An eccentric in a car engine works a fuel pump through this arm, which turns on a 6.02 mm pin. From the pin's axis, x runs toward the pump's rod and z runs up; positions are at rest.
- The eccentric presses on a hard flat whose middle is at x -92.9, z 72.6. It pushes toward +x, 15 degrees upward.
- The arm pushes down a 15 mm collar on a 5 mm rod at x 44.5. The collar's top is at z 2.5 and goes down 5.7 mm. The arm must also rise freely when the rod stays down.
- A return spring's button, 11.6 mm across with an 8.8 mm boss on its back, sits at x -3, z 19, facing +x.
- At rest the arm meets a roof at z 13.5 over x 18.5, falling to z 12.8 at the rod.
- Spacers on the pin stand 13.1 mm apart.
- 150 N at the flat; 3,000 strokes a minute in oil.
- 20,000 a year.

With 150 N acting 94 mm from the pin, the arm needs depth near its pivot and little mass at its tip. A channel pressed from 2 mm sheet gives both. It is 13 mm wide, about 17 mm deep at its waist 23 mm outside the pivot, and only about 3.5 mm deep at the tip.

The channel's back, run out straight, is the cam's flat. The steel is 16MnCr5, formed soft, case-hardened, and ground on that flat.

Toward the rod the web is cut away and the cheeks run on as two prongs, 9 mm apart inside. They pass the rod with 2 mm on each side, so the arm can rise without it. Their noses have a 12 mm radius and roll on the collar, which keeps the push within 1 mm of the rod's axis.

The cheeks rise to a hump that carries the spring's button, and their straight upper edges meet the roof. The 6.12 mm pin holes are made after forming, so that they line up. The neck, 11 mm below the middle of the flat, is the weakest place, at about 165 MPa.

The part in CadQuery (millimetres):

```python
"""Rocker arm.

Here the rod is the z axis, and the pin's axis, from which the brief measures, is at x -44.5, z -38.
"""

from math import cos, radians, sin, tan
import cadquery as cq

DRAFT = 1.5
PIN_X = -44.5
PIN_Z = -38
PIN_D = 6
PIN_FIT = 0.02
ARM_W, ARM_T, ARM_BEND, ARM_PLAY, CAM_FACE_STOCK = 13, 2, 1.5, 0.1, 0.1
ARM_BORE = PIN_D + PIN_FIT + ARM_PLAY
FORK_X, FORK_Z, FORK_ROOT, FORK_TOP = 5, -35.5, -15, -30  # the cheeks run on as prongs, clear of the rod
NOSE_X, NOSE_R, NOSE_TURN = -1, 12, 30  # their noses swing through the pin's level, so they roll on the collar
WEB = [(21, 0), (20, 14), (21, 0), (25, -14), (92, -58), (50, -17), (48, 0)]  # fork to tip: (length, 0) or (radius, turn)
HUMP, WAIST, BOW, NECK, TIP = (-50.5, -14.3), (-67.3, -25.8), (-103, -10.8), (-131, 24.6), (-140.7, 60)  # along the cheeks' edge
HUMP_X = -47.5
SPRING_WALL_X = -26
ROOF = [(x, -25.2 - x * tan(radians(DRAFT))) for x in (HUMP_X, SPRING_WALL_X, FORK_ROOT, FORK_X)]  # the cheeks rest against it
TRIM_PLAY = 0.06  # on the cheeks' sheared edges
CHEEK = [(x, z - TRIM_PLAY) for x, z in ROOF]
FLOOR_Z = -47.5


def polar(start, length, angle):
    """The point at a length and an angle from the start."""
    return (start[0] + length * cos(radians(angle)), start[1] + length * sin(radians(angle)))


def web_line(inset=0, beyond=0):
    """The arm's back from fork to tip, or a line inset from it; it may run on beyond both ends.

    Returns the open line, its tip and its direction there in degrees.
    """
    at, way = (FORK_X + beyond, FORK_Z - ARM_BEND - ARM_T + inset), 180
    line = cq.Workplane("XZ").moveTo(*at)
    for k, (size, turn) in enumerate(WEB):
        if turn:
            radius = size + (inset if turn > 0 else -inset)
            middle = polar(at, 2 * radius * sin(radians(abs(turn) / 4)), way + turn / 4)
            at = polar(at, 2 * radius * sin(radians(abs(turn) / 2)), way + turn / 2)
            line = line.threePointArc(middle, at)
        else:
            at = polar(at, size + beyond * (k in (0, len(WEB) - 1)), way)
            line = line.lineTo(*at)
        way += turn
    return line, at, way


def channel(inset, beyond=0):
    """The solid that fills the arm's outside (inset 0) or its inside (inset ARM_T)."""
    web, tip, way = web_line(inset, beyond)
    corner = polar(tip, ARM_W, way - 90)
    return (
        web.lineTo(*corner)
        .lineTo(FORK_X + beyond, corner[1])
        .close()
        .extrude(ARM_W / 2 - inset, both=True)
        .edges("|X")
        .edges("<Z")  # the fillets run on along the whole back
        .fillet(ARM_BEND + ARM_T - inset)
    )


def round_corner(body, corner, radius):
    """Fillet the edge along Y at a corner of the profile."""
    x, z = corner
    return body.edges("|Y").edges(cq.selectors.NearestToPointSelector((x, 0, z))).fillet(radius)


def cam_face():
    """The ground flat on the tip, on which the eccentric runs."""
    _, tip, way = web_line(CAM_FACE_STOCK)
    out = polar((0, 0), 1, way + 90)
    return cq.Plane(origin=(tip[0], 0, tip[1]), xDir=(0, 1, 0), normal=(out[0], 0, out[1]))


# the cheeks' edge
crest = (HUMP_X, HUMP[1])
trim = (
    cq.Workplane("XZ")
    .moveTo(*WAIST)
    .lineTo(*HUMP)
    .lineTo(*crest)
    .lineTo(*CHEEK[0])
    .lineTo(*CHEEK[2])
    .lineTo(FORK_X + 1, FORK_TOP)
    .lineTo(FORK_X + 1, 90)
    .lineTo(TIP[0], 90)
    .lineTo(*TIP)
    .lineTo(*NECK)
    .threePointArc(BOW, WAIST)
    .close()
    .extrude(ARM_W, both=True)
)
for corner, radius in ((HUMP, 3), (crest, 1), (WAIST, 2), (NECK, 10), (CHEEK[0], 1), (CHEEK[2], 3)):
    trim = round_corner(trim, corner, radius)

# the web is cut away under the prongs
nose = [
    polar((NOSE_X, FORK_Z + NOSE_R), NOSE_R - TRIM_PLAY, -90 - NOSE_TURN + turn)
    for turn in (0, NOSE_TURN + 5, 2 * NOSE_TURN + 10)
]
root = (FORK_ROOT, nose[0][1])
fork = (
    cq.Workplane("XZ")
    .moveTo(*nose[0])
    .threePointArc(nose[1], nose[2])
    .lineTo(nose[2][0], FLOOR_Z)
    .lineTo(FORK_ROOT, FLOOR_Z)
    .lineTo(*root)
    .close()
    .extrude(ARM_W, both=True)
)
fork = round_corner(fork, root, 1.5)

pin_bore = cq.Workplane("XZ", origin=(PIN_X, 0, PIN_Z)).circle(ARM_BORE / 2).extrude(ARM_W, both=True)
cam_stock = cq.Workplane(cam_face()).rect(2 * ARM_W, 200).extrude(ARM_T)

arm = channel(0).cut(channel(ARM_T, 1)).cut(trim).cut(fork).cut(pin_bore).cut(cam_stock)

result = arm
```
